- Joins a stepper motor's adapter to a stage's bearing plate, round the shaft coupling.
- Datum: face on the bearing plate x = 0; shaft axis y = z = 0.
- Bearing plate: pilot 12.99 mm, 2.3 high; dowel 2.5 mm, 2.6 long, at z = -8.8. M2 threads start at y = ±7.3, z = ±5 and lean 20° outwards in y; screws are M2 × 5, heads 3.8 mm.
- Coupling: 12.7 mm across, x = 6.1 to 20.1. Its clamp screws, at x = 8.35 and 17.85, z = -4.1, are driven from +y.
- Adapter: face at x = 25.8, pilot 12.99 × 1.2, four M2.5 threads in a cross on a 17.6 mm circle; button screws 6 mm long.
- Adapter and motor are 28 mm square, and the motor unit must come off without being taken apart.
- Room: 28 mm square.
- Load: 0.09 N m of motor torque and a 110 g motor centred at x = 48; no thrust.
- 500 a year, indoors.

The load is light: the motor's weight bends the joint with only 1.1 × 48 = 53 N mm. Access and alignment therefore set the shape. It is milled from 6061-T6 square bar, 22.2 mm across. The 13 mm seats at both ends are bored in one pass before the windows are opened, which keeps the two shafts in line.

Windows of 20.2 × 14.6 mm on all four sides leave two 2.8 mm flanges and four corner struts. The coupling's screws are reached through a side window. Four 2.7 mm holes in the front flange let a driver through to the adapter's button screws, and the lowest of them also fits over the dowel.

Straight screws into the bearing plate would be hidden behind the motor. These lean 20°, so the driver's axis passes 2.7 mm outside the adapter's side. Their 4.4 mm seats are cut through the side windows and leave 1.9 mm of flange at the screw's axis.

The model, in build123d:

```python
"""Cage."""

import math
from build123d import *

CLEARANCE = {1.6: 1.8, 2: 2.2, 2.5: 2.7, 3: 3.4}
WIDE_M2_HOLE = 2.4  # ISO 273 medium
LEAD_IN = 0.3
EDGE_BREAK = 0.2
CAGE_LENGTH, CAGE_SIDE, CAGE_RADIUS = 25.8, 22.2, 3
CAGE_FLANGE = 2.8
WINDOW_WIDTH, WINDOW_RADIUS = 14.6, 3.2
CAGE_BORE = 13
BUTTON_CIRCLE = 17.6
CAGE_SCREW_LEAN = 20
CAGE_SCREW_LENGTH = 5
CAGE_PATTERN, CAGE_SEAT, CAGE_SEAT_D = (16, 10), 1.9, 4.4  # DIN 974 counterbore
TO_MOTOR = (1, 0, 0)
TO_CAP = (-1, 0, 0)
ON_FLOOR = (Align.CENTER, Align.CENTER, Align.MIN)


def grid(a, b, middle=0):
    """The corners of an a by b pattern whose second coordinate is centred on middle."""
    return [(i * a / 2, middle + j * b / 2) for i in (-1, 1) for j in (-1, 1)]


def pair(span):
    return [-span / 2, span / 2]


CAGE_SCREWS = grid(*CAGE_PATTERN)
BUTTON_SCREWS = [(r, 0) for r in pair(BUTTON_CIRCLE)] + [(0, r) for r in pair(BUTTON_CIRCLE)]


def facing(way, *points):
    """Places whose z axis points out of a face."""
    return [Location(Plane(origin=p, z_dir=way)) for p in points]


def on_end(x, way, pattern):
    """A (y, z) pattern on a face square to the shaft axis."""
    return facing(way, *[(x, y, z) for y, z in pattern])


def leaning(y):
    """The way out along a cage screw on that side."""
    lean = math.radians(math.copysign(CAGE_SCREW_LEAN, y))
    return (math.cos(lean), math.sin(lean), 0)


def on_cage_screws(face, height, x):
    """Places on the cage screws' axes, x beyond the face where cage and bearing plate meet; height is that of the cage's axis."""
    inward = (CAGE_SEAT - x) * math.tan(math.radians(CAGE_SCREW_LEAN))
    return [facing(leaning(y), (face + x, y - math.copysign(inward, y), height + z))[0] for y, z in CAGE_SCREWS]


def sink(d, depth):
    """A round cut into the face at each current place."""
    Cylinder(d / 2, depth, align=(Align.CENTER, Align.CENTER, Align.MAX), mode=Mode.SUBTRACT)


def countersink(d, mouth):
    Cone(d / 2, mouth / 2, (mouth - d) / 2, align=(Align.CENTER, Align.CENTER, Align.MAX), mode=Mode.SUBTRACT)


def seat(d, depth):
    """A bore with a lead-in."""
    sink(d, depth)
    countersink(d, d + 2 * LEAD_IN)


def end_faces(part):
    return part.faces().filter_by(Plane.YZ).sort_by(Axis.X)


with BuildPart() as cage:
    with BuildSketch(Plane.YZ):
        RectangleRounded(CAGE_SIDE, CAGE_SIDE, CAGE_RADIUS)
    extrude(amount=CAGE_LENGTH)
    chamfer(end_faces(cage).edges(), EDGE_BREAK)
    for plane in (Plane.XY, Plane.XZ):
        with BuildSketch(plane):
            with Locations((CAGE_LENGTH / 2, 0)):
                RectangleRounded(CAGE_LENGTH - 2 * CAGE_FLANGE, WINDOW_WIDTH, WINDOW_RADIUS)
        extrude(amount=CAGE_SIDE, both=True, mode=Mode.SUBTRACT)
    with Locations(*on_end(0, TO_CAP, [(0, 0)]), *on_end(CAGE_LENGTH, TO_MOTOR, [(0, 0)])):
        seat(CAGE_BORE, CAGE_LENGTH / 2)
    # In the front flange these holes let the driver through to the button screws.
    with Locations(*on_end(0, TO_CAP, BUTTON_SCREWS)):
        sink(CLEARANCE[2.5], CAGE_LENGTH)
    with Locations(*on_cage_screws(0, 0, CAGE_SEAT)):
        sink(WIDE_M2_HOLE, CAGE_SCREW_LENGTH)
        Cylinder(CAGE_SEAT_D / 2, CAGE_SCREW_LENGTH, align=ON_FLOOR, mode=Mode.SUBTRACT)

result = cage.part
```
